A toy quadcopter's camera tilts by hand in a notch under the nose. Design the piece that holds the camera and turns. Datum: the tilt axis at mid-width, with the camera level.

- Camera module: 5.4 mm square and 3.4 deep, with a 4 mm lens barrel that reaches 7.5 mm from the module's back. It goes in from behind, where its cable leaves.
- The notch is 12.2 mm wide, open in front and below. Its back is only the edge of the floor, whose top lies 3.5 mm below the axis; it is rounded in plan, with 6.3 mm radius about the middle of the axis.
- On each side, 6 to 7.4 mm from the middle, a 4.2 mm seat holds an O-ring of 2.5 mm bore and 1 mm cord. Beyond it a 2.8 mm bore runs out to 9 mm. Seats and bores are split at axis height: their lower halves are open above, and a screwed clamp shuts them. Its crossbar stands 7.3 mm behind the axis.
- Tilt: level to at least 50 degrees down, ended by fixed faces. Two ribs, 3.4 to 4.8 mm from the middle, end at axis height 5.6 to 7 mm behind it. The nose wall stands 5 mm ahead, 5.6 mm above.
- The lens should not touch the ground or a thumb.

One per aircraft, 100,000 a year.

A sphere of 5.5 mm radius clears the notch's sides by 0.6 mm at every tilt, so the gap there looks the same wherever the camera points. It is cut off 2.8 mm behind the axis to let the module in, which leaves a wider gap of 3.5 mm at the back when the camera is level. The pocket is 5.5 mm square at its floor and widens backward, for draft and glue.

Trunnions of 2.6 mm stretch the O-rings slightly. The 4.2 mm seats leave the cord 0.8 mm, a squeeze of a fifth, and this friction holds the tilt. The trunnions go on to 8.8 mm, so the plain bores back up the soft rings.

Two fins end the travel. Level, they lie on the ribs; at 60 degrees down their tips meet the nose wall.

The barrel reaches 1 mm past the lens and guards it. Its mouth is 5.4 mm wide, to keep the view free.

ABS, injection moulded, gives all this in one piece, with the mould parting through the trunnions.

The part in FreeCAD (millimetres):

```python
"""Camera ball. Drawn about its centre, with the lens along z and y pointing up when the camera is level."""

import math
import FreeCAD as App
import Part
from FreeCAD import Vector

DRAFT = 1  # degrees
SHUT_DRAFT = 3  # degrees, on the barrel's outside
BALL_R, BALL_BACK, NOTCH_R = 5.5, 2.8, 6.1
BARREL_D, BARREL_L, BARREL_MOUTH, LENS_D, LENS_FACE = 7.4, 5.7, 5.4, 4, 4.7
MODULE_W, MODULE_L = 5.4, 3.4
TRUNNION_D = 2.6
TRUNNION_X = 8.8
CHEEK_D = 4.4
FIN_X, FIN_BACK, FIN_TIP = (3.4, 4.8), 7, (7.1, -3)


def lean(height, degrees=DRAFT):
    return abs(height) * math.tan(math.radians(degrees))


def rect(x0, x1, y0, y1, z=0, inset=0):
    """A closed rectangular wire at height z, moved inward by inset."""
    x0, x1, y0, y1 = x0 + inset, x1 - inset, y0 + inset, y1 - inset
    return Part.makePolygon([Vector(x0, y0, z), Vector(x1, y0, z), Vector(x1, y1, z), Vector(x0, y1, z), Vector(x0, y0, z)])


def prism(sides, z0, z1, draft=DRAFT, inset=0):
    """Has the rectangle's size at z0 and narrows by the draft toward z1; a negative draft widens it."""
    return Part.makeLoft([rect(*sides, z0, inset), rect(*sides, z1, inset + lean(z1 - z0, draft))], True, True)


def post(x, y, root_z, tip_z, d, draft=DRAFT):
    """A boss that measures d at its tip and widens toward its root."""
    height = tip_z - root_z
    return Part.makeCone(d / 2 + lean(height, draft), d / 2, height, Vector(x, y, root_z))


def cross_pin(d, half_length):
    """A cylinder along x, centred on the ball."""
    return Part.makeCylinder(d / 2, 2 * half_length, Vector(-half_length, 0, 0), Vector(1, 0, 0))


def with_mirror(shape):
    return [shape, shape.mirror(Vector(0, 0, 0), Vector(1, 0, 0))]


back_angle = -math.degrees(math.asin(BALL_BACK / BALL_R))
ball = Part.makeSphere(BALL_R, Vector(0, 0, 0), Vector(0, 0, 1), back_angle, 90, 360)
ball = ball.rotated(Vector(0, 0, 0), Vector(0, 0, 1), 90)
ball = ball.fuse(post(0, 0, 2, BARREL_L, BARREL_D, SHUT_DRAFT)).removeSplitter()
ball = ball.fuse(cross_pin(CHEEK_D, NOTCH_R - 0.1)).removeSplitter()
ball = ball.fuse(cross_pin(TRUNNION_D, TRUNNION_X)).removeSplitter()

# Two fins end the tilt: level, they lie on ribs of the floor; looking down, their tips meet the nose
points = [(0, 0), (0, -FIN_BACK), (1, -FIN_BACK), FIN_TIP, (FIN_TIP[0], FIN_TIP[1] + 0.6), (BALL_R - 1, 0), (0, 0)]
profile = Part.Face(Part.makePolygon([Vector(0, y, z) for y, z in points]))
fin = profile.extrude(Vector(BALL_R, 0, 0)).common(prism((*FIN_X, 0, 2 * BALL_R), 0, -FIN_BACK))
ball = ball.multiFuse(with_mirror(fin)).removeSplitter()

half = MODULE_W / 2
ball = ball.cut(prism((-half, half, -half, half), MODULE_L - BALL_BACK, -BALL_BACK - 1, -DRAFT, -0.05))
ball = ball.cut(Part.makeCylinder(LENS_D / 2 + 0.05, BARREL_L + BALL_BACK, Vector(0, 0, -BALL_BACK)))
ball = ball.cut(Part.makeCylinder(BARREL_MOUTH / 2, BARREL_L - LENS_FACE, Vector(0, 0, LENS_FACE)))

result = ball.removeSplitter()
Part.show(result)
```
